This cover closes an oil tank and carries the whole power unit on top. From the tank's front left outer corner, in mm:

- The tank's edge frame runs from −28 to 518 in x and −28 to 348 in y. Its M6 threads are at x = 55 and 435 with y = −15 and 335, and at y = 55 and 265 with x = −15 and 505.
- Motor and pump, about 60 kg, stand at (368, 145). Their housing, 165 in diameter, hangs through. Four M12 bolts on a 215 circle, at 45° to the sides, reach 13.5 below the cover's top.
- A valve block is held by M8 screws at (77, 114) and (132, 220) that reach 10 deep. Its pipe unions, 27.7 across corners, pass through at (137, 145) and (102, 120).
- A breather screws in at (195, 280), M27 × 2, 12 long.

Indoors; 300 a year.

Everything on top is screwed into the cover itself, so that no nuts are needed over the oil. The M12 motor bolts set the thickness: 12 mm of mild steel plate gives them one diameter of thread, and also takes the breather's 12 mm stud.

The plate is 560 × 390 mm, 7 mm past the edge frame on every side, so it shelters the joint. A 168 mm opening lets the pump's housing through with 1.5 mm all round. Two 30 mm holes clear the unions. Eight 6.6 mm holes take the M6 screws.

Outline and large holes are laser cut. The M6 holes are narrower than the plate is thick, which a laser cuts poorly, so they are drilled in a jig together with the tapping holes. That also keeps motor, block and breather in their places relative to each other. The cover is painted with its threads masked.

CAD program (FreeCAD, mm):

```python
"""Lid."""

import FreeCAD as App
import Part
from FreeCAD import Vector
from math import cos, radians, sin

HEAVY = 12
TANK_L = 490
TANK_W = 320
LID_OVER, LID_R, LID_SCREW_OUT, LID_SCREW_IN, LID_HOLE = 35, 8, 15, 55, 6.6
LID_SCREWS = [(x, y) for x in (LID_SCREW_IN, TANK_L - LID_SCREW_IN) for y in (-LID_SCREW_OUT, TANK_W + LID_SCREW_OUT)]
LID_SCREWS += [(x, y) for y in (LID_SCREW_IN, TANK_W - LID_SCREW_IN) for x in (-LID_SCREW_OUT, TANK_L + LID_SCREW_OUT)]
MOTOR_AT, BREATHER_AT, BREATHER_THREAD = (368, 145), (195, 280), 27
FLANGE_PCD = 215
BELL_HOLE = 168
MOTOR_BOLTS = [(MOTOR_AT[0] + FLANGE_PCD / 2 * cos(radians(a)), MOTOR_AT[1] + FLANGE_PCD / 2 * sin(radians(a))) for a in range(45, 360, 90)]
UNION_HOLE = 30
VB_AT = (32, 100)
ROW_T, ROW_P, LINE_T, LINE_P = 70, 105, 20, 45
VB_SCREWS = [(45, 14), (100, 120)]
PUMP_PORT, TANK_PORT = [(VB_AT[0] + x, VB_AT[1] + y) for x, y in ((ROW_P, LINE_P), (ROW_T, LINE_T))]
VB_TAPS = [(VB_AT[0] + x, VB_AT[1] + y) for x, y in VB_SCREWS]
LID_TAPS = {12: MOTOR_BOLTS, 8: VB_TAPS, BREATHER_THREAD: [BREATHER_AT]}

lid = Part.makeBox(TANK_L + 2 * LID_OVER, TANK_W + 2 * LID_OVER, HEAVY, Vector(-LID_OVER, -LID_OVER, 0))
lid = lid.makeFillet(LID_R, [e for e in lid.Edges if e.BoundBox.ZLength > HEAVY / 2])
for d, places in {BELL_HOLE: [MOTOR_AT], UNION_HOLE: [PUMP_PORT, TANK_PORT], LID_HOLE: LID_SCREWS, **LID_TAPS}.items():
    lid = lid.cut([Part.makeCylinder(d / 2, HEAVY, Vector(x, y, 0)) for x, y in places])

result = lid
Part.show(result)
```
